Please design the cover for the electronics on the nose of a crop-spraying drone. Datum: ground level under the rotors' centre, y forward, z up.

- The deck's top is at z 409, and its edge runs through (±150, 138), (±195, 199), (±167, 230) and (±96, 355). The tallest unit on it reaches z 428, with cables above. One unit is a satellite antenna, which must receive through the cover.
- Four posts with M3 threads end at (±163, 120, 386), facing sideways, and at (±55, 368.3, 386), facing forward.
- Two 40 mm square arm tubes, centred at z 388, leave at (±185, 218), 42° forward of straight sideways.
- A foam strip on the deck, 298 x 8 x 4 mm and centred at y 104, seals the rear edge.
- The spray tank lifts out past y 98.

The cover sees sun, farm chemicals, downwash and a daily rinse, and comes off for service. We need 3,000 a year.

The antenna rules out metal, and sun and rinsing favour ASA. At 3,000 a year an injection mould pays.

The skin is 2 mm, with 0.2 mm more on the roof to lead the melt to the far end. The walls have 1.5° of draft, so the cover leaves the mould upward. The roof is domed to about 463 mm at the rear, which leaves room for cables above the units. A shallow valley runs along it.

Inside, the skin meets the four posts within 0.1 mm, so the screws don't pull it in. Their 3.4 mm holes are drilled. Open-bottomed notches let the cover drop over the arm tubes. Their upright edges, 47 mm high, and those of the opening under the rear wall, 50 mm high, would drag on the mould without draft, so they have 1° a side. The notches widen downward from 42 mm to 43.6 mm, and the opening from 302 mm to 303.7 mm.

The rear wall starts at y 102, clear of the tank. Its lower edge is at z 411.8 and squeezes the 4 mm foam to 2.6 mm. A slot 140 x 7 mm and 0.5 mm deep crosses the nose; a slide in the mould forms it.

CAD program (build123d, mm):

```python
"""Nose canopy."""

import functools
from collections import namedtuple
from build123d import *

ROTOR_XY = 516                      # each rotor from both middle planes, spread
ARM_Z = 388
TAIL_HEADING, TAIL_REACH = -32, 376  # right arm, spread; pivot to rotor
NOSE_HEADING, NOSE_REACH = 42, 340
LEAN = 2                            # each motor about its arm, to help yaw
PIVOT_Y = 12
STUB = 40
DECK_T = 1.2
BAY_ROOF = ARM_Z + STUB / 2
DECK_TOP = BAY_ROOF + DECK_T
RAIL_OUT = 150
M3_CLEAR = 3.4
SKIN, RIM_Z, CROWN_HALF, CANOPY_CORNER, CANOPY_EDGE = 2, 362, 220, 10, 6
FACE_SCREW_X = 55
FACE_SCREW_Z = 386
NOSE_PLAN = [(165.7, 102), (165.7, 140), (209, 196), (166, 244), (97, 371)]
NOSE_CROWN = [(92, 466, 428), (235, 460, 422), (380, 436, 402)]
NOSE_VALLEY = [(92, 54, 460, 459), (235, 50, 456, 454.5), (380, 66, 433, 430)]
NOSE_DRAFT, BROW_Z, BROW, BROW_DEEP = 1.5, 417, (140, 7), 0.5
SIDE_SCREW_Y = (-215, 120)
SEAL_T = 4
ROOF_EXTRA = 0.2  # on the nose roof, to lead the melt to the far end
NOTCH_DRAFT = 1  # a side, on the notches' upright edges
Arm = namedtuple("Arm", "name side end reach hand fold root flip swing motor")


def lay_arm(side, end, fold=0):
    """The frames of one arm. hand is +1 where it folds, and its rotor turns, anticlockwise."""
    heading, reach = (TAIL_HEADING, TAIL_REACH) if end < 0 else (NOSE_HEADING, NOSE_REACH)
    hand = -side * end
    root = Pos(side * ROTOR_XY, end * ROTOR_XY, ARM_Z) * Rot(0, 0, heading if side > 0 else 180 - heading) * Pos(-reach, 0, 0)
    swing = root * Pos(0, hand * PIVOT_Y, 0) * Rot(0, 0, hand * fold) * Pos(0, -hand * PIVOT_Y, 0)
    name = ("tail " if end < 0 else "nose ") + ("right" if side > 0 else "left")
    return Arm(name, side, end, reach, hand, fold, root, Rot(0 if hand > 0 else 180, 0, 0), swing, swing * Pos(reach, 0, 0) * Rot(hand * LEAN, 0, 0))


def outline(points, plane=Plane.XY, radius=0, inset=0):
    """A polygon on a plane, drawn in by inset, with rounded corners."""
    with BuildSketch(plane) as sketch:
        Polygon(*points, align=None)
        if inset:
            offset(amount=-inset, kind=Kind.INTERSECTION)
        if radius:
            fillet(sketch.vertices(), radius)
    return sketch.sketch


def both_sides(half):
    return half + [(-x, y) for x, y in reversed(half)]


def pad(width, length, radius, at=(0, 0), plane=Plane.XY):
    with BuildSketch(plane) as sketch:
        with Locations(at):
            RectangleRounded(width, length, radius)
    return sketch.sketch


def discs(d, places=((0, 0),), plane=Plane.XY):
    with BuildSketch(plane) as sketch:
        with Locations(*places):
            Circle(d / 2)
    return sketch.sketch


def level(z):
    return Plane.XY.offset(z)


def arch(y, half, middle, side, to_z, flare=0):
    """A section across the body: an arc from side to side, closed at the height to_z."""
    with BuildSketch(Plane.XZ.offset(-y)) as sketch:
        with BuildLine():
            ThreePointArc((-half, side), (0, middle), (half, side))
            Polyline((half, side), (half + flare, to_z), (-half - flare, to_z), (-half, side))
        make_face()
    return sketch.sketch


def canopy_form(plan, crown, valley, draft, inset):
    """A canopy as a solid, its outside drawn in by inset: upright walls, a domed top and a shallow valley along it."""
    with BuildPart() as form:
        extrude(outline(both_sides(plan), level(RIM_Z), CANOPY_CORNER - inset, inset), 120, taper=draft)
        loft([arch(y, CROWN_HALF, middle - inset, side - inset, RIM_Z - 10) for y, middle, side in crown], mode=Mode.INTERSECT)
        top = max(form.faces().filter_by(GeomType.BSPLINE), key=lambda face: face.area)
        fillet([edge for edge in top.edges() if edge.center().Y < crown[-1][0] - 1], CANOPY_EDGE - inset)
        loft([arch(y, half + inset / 4, middle - inset, side - inset, side - inset + 15, 32) for y, half, middle, side in valley], ruled=True, mode=Mode.SUBTRACT)
    return form.part


@functools.cache
def nose_form(inset, drop=0):
    return Pos(0, 0, -drop) * canopy_form(NOSE_PLAN, NOSE_CROWN, NOSE_VALLEY, NOSE_DRAFT, inset)


def nose_notches():
    """Openings for the arm tubes and under the rear wall. They widen downward, to leave the mould."""
    with BuildPart() as notches:
        for side in (-1, 1):
            extrude(pad(16, STUB + 2, 1, plane=Plane(lay_arm(side, 1).root * Pos(-105, 0, STUB / 2 + 1))), -60, taper=-NOTCH_DRAFT)
        extrude(pad(2 * RAIL_OUT + 2, 16, 1, (0, NOSE_PLAN[0][1]), level(DECK_TOP + SEAL_T - 1.4)), -60, taper=-NOTCH_DRAFT)
    return notches.part


def nose_brow():
    """The shallow slot across the top of the nose."""
    face = Plane((0, NOSE_PLAN[-1][1], RIM_Z), x_dir=(-1, 0, 0), z_dir=Vector(0, 1, 0).rotate(Axis.X, NOSE_DRAFT))
    with BuildPart() as brow:
        extrude(pad(*BROW, 3, (0, BROW_Z - RIM_Z), face.offset(-BROW_DEEP)), 2, taper=-30)
    return brow.part


with BuildPart() as canopy:
    add(nose_form(0))
    add(nose_form(SKIN, ROOF_EXTRA), mode=Mode.SUBTRACT)
    add(nose_notches(), mode=Mode.SUBTRACT)
    add(nose_brow(), mode=Mode.SUBTRACT)
    extrude(discs(M3_CLEAR, [(x, FACE_SCREW_Z) for x in (-FACE_SCREW_X, FACE_SCREW_X)], Plane.XZ.offset(-NOSE_PLAN[-1][1])), 10, mode=Mode.SUBTRACT)
    extrude(discs(M3_CLEAR, [(SIDE_SCREW_Y[1], FACE_SCREW_Z)], Plane.YZ), CROWN_HALF, both=True, mode=Mode.SUBTRACT)

result = canopy.part
```
